A carbide scoring wheel turns in a slotted aluminium fin at the bottom of a tile cutter's lever. It wears out, so the user must be able to take out its axle and put it back.

From the fin's middle plane:
- Wheel: 6 mm bore, 1.5 mm thick, 15 mm across, in a 1.6 mm slot.
- Near cheek: from 0.8 to 3.5 mm, bored 6 mm.
- Far cheek: from 0.8 to 3.5 mm, bored 4.1 mm, with an M4 lock nut 5 mm high outside it.
- The wheel must spin freely with the nut fully tightened.
- Load: 640 N across the axle from the wheel.
- The tile's face is 7.5 mm from the axis; keep 1.5 mm clear of it. Nothing may reach more than 12 mm to either side.
- Tools: a No. 2 cross-head driver and a spanner.
- Tile grit and water; 40,000 a year.

Free spin with a tight nut means that the nut must not draw the cheeks together. So this is a shoulder screw: a 5.9 mm shank passes through the near cheek and the wheel, and its shoulder bears on the inside of the far cheek. The M4 tail and nut grip that cheek alone. The shank is 4.6 mm long, which leaves 0.3 mm under the head, so the near cheek is never clamped.

The tail is 9 mm long and ends 1.3 mm beyond the nut. Half the load on its 12.6 mm² is 25 MPa.

The head is 11 mm across, which keeps it 2 mm off the tile, and 3.8 mm high to hold a full No. 2 cross recess.

At this volume it is cold headed from 23MnB4, with a rolled thread. Hardening gives the turning wheel a surface that resists grit, and zinc plating protects it from water.

The part in CadQuery (millimetres):

```python
"""Wheel axle."""

import cadquery as cq

FIN_T = 7
SLOT_W = 1.6
PAN_ROUND = 0.2  # part of the head's diameter
CROSS_L, CROSS_W, CROSS_DEPTH = 5.2, 1, 2.6  # takes an ISO 4757 H2 driver; the wings' floors are flat
RECESS_CONE = [(1.7, 0), (1.15, CROSS_DEPTH), (0, CROSS_DEPTH + 0.6)]  # radius and depth of the seat for the driver's core
SHANK_D = 5.9
HEAD_GAP = 0.3
TAIL_D = 4
TAIL_PITCH = 0.7
TAIL_L = 9
AXLE_HEAD, AXLE_SHANK = (11, 3.8), HEAD_GAP + FIN_T / 2 + SLOT_W / 2


def make_shoulder_screw(head_d, head_h, shank):
    """A cross-recessed pan head on z = 0, a plain shank and a threaded tail."""
    head = cq.Workplane("XY").circle(head_d / 2).extrude(head_h).faces(">Z").edges().fillet(PAN_ROUND * head_d)
    plain = cq.Workplane("XY").circle(SHANK_D / 2).extrude(-shank)
    tail = (
        cq.Workplane("XY")
        .circle(TAIL_D / 2)
        .extrude(-(shank + TAIL_L))
        .faces("<Z")
        .edges()
        .chamfer(TAIL_PITCH / 2)
    )
    cross = (
        cq.Workplane("XY", origin=(0, 0, head_h))
        .rect(CROSS_L, CROSS_W)
        .extrude(-CROSS_DEPTH)
        .union(cq.Workplane("XY", origin=(0, 0, head_h)).rect(CROSS_W, CROSS_L).extrude(-CROSS_DEPTH))
    )
    recess = (
        cq.Workplane("XZ")
        .polyline([(0, head_h)] + [(r, head_h - depth) for r, depth in RECESS_CONE])
        .close()
        .revolve(360, (0, 0, 0), (0, 1, 0))
    )
    return head.union(plain).union(tail).cut(cross).cut(recess)


result = make_shoulder_screw(*AXLE_HEAD, AXLE_SHANK)
```
